- Upright that carries a gantry's rail above a machine table. Three a machine, 60 a year.
- Datum: the table's top, on the column's axis.
- Below, it joins a round flange, 120 mm across and 12 thick, with a 30.3 mm bore. The flange lies flat on the table, so nothing may stand out underneath.
- Above, a block with a 35 mm socket, 25 mm deep, sits on it. The socket's floor is at 175.
- An M8 screw comes down through the block and reaches 13 to 20 mm below the column's top.
- Worst load: the gantry hits its end buffer with 3.9 kN, shared by two columns, at 248 above the datum.
- Dry hall, no motion.

Each column sees about 2 kN sideways, high above its foot. I turn it from mild steel bar, because it must be round, square at its shoulders, and welded to the flange.

The upper part is 34.95 mm to enter the socket. It begins 79 mm above the table, so there the moment is 2000 x (248 - 79) = 338 Nm and the stress 81 MPa. S235 bar of this thickness yields at 215 MPa.

Below that the column is 56 mm thick, and its shoulder bears on the flange. The weld on the 30 mm spigot therefore doesn't take the bending alone. The spigot ends 2 mm above the table, which leaves a recess for the weld, so the flange still lies flat.

The M8 thread is 23 mm deep, for the longer of the two screw reaches. The top edge has a 1 mm chamfer to find the socket.

The model, in CadQuery:

```python
"""Pedestal column."""

import math
import cadquery as cq

PITCH = {3: 0.5, 4: 0.7, 5: 0.8, 6: 1, 8: 1.25, 12: 1.75, 24: 3}
CORE = {3: 2.5, 4: 3.3, 5: 4.2, 6: 5, 8: 6.8, 12: 10.2, 24: 21}
DRILL_POINT = 118
TABLE_Z = 900
FLANGE_T = 12
COLUMN_TOP = 1075
COLUMN_D = 35


def turned(corners):
    """Revolves an outline of (radius, place along the axis)."""
    return cq.Workplane("XZ").polyline(corners).close().revolve(360, (0, 0, 0), (0, 1, 0))


def tap(top, size, depth):
    """Blind threads: the core hole runs three pitches further and ends in the drill's point."""
    drilled = depth + 3 * PITCH[size]
    core = CORE[size] / 2
    point = core / math.tan(math.radians(DRILL_POINT / 2))
    return turned([
        (0, top),
        (size / 2, top),
        (size / 2, top - depth),
        (core, top - depth),
        (core, top - drilled),
        (0, top - drilled - point),
    ])


COLUMN_H, COLUMN_SHANK, COLUMN_THREAD = COLUMN_TOP - TABLE_Z, COLUMN_D - 0.05, (8, 23)
COLUMN_FOOT = [(28, 2), (30, 3), (30, FLANGE_T), (56, FLANGE_T), (56, 78)]
COLUMN_HEAD = [(COLUMN_SHANK - 2, COLUMN_H), (COLUMN_SHANK, COLUMN_H - 1), (COLUMN_SHANK, 79), (54, 79)]
foot = COLUMN_FOOT
head = COLUMN_HEAD

part = turned([(0, foot[0][1]), *((d / 2, z) for d, z in foot + head[::-1]), (0, head[0][1])])
result = part.cut(tap(head[0][1], *COLUMN_THREAD))
```
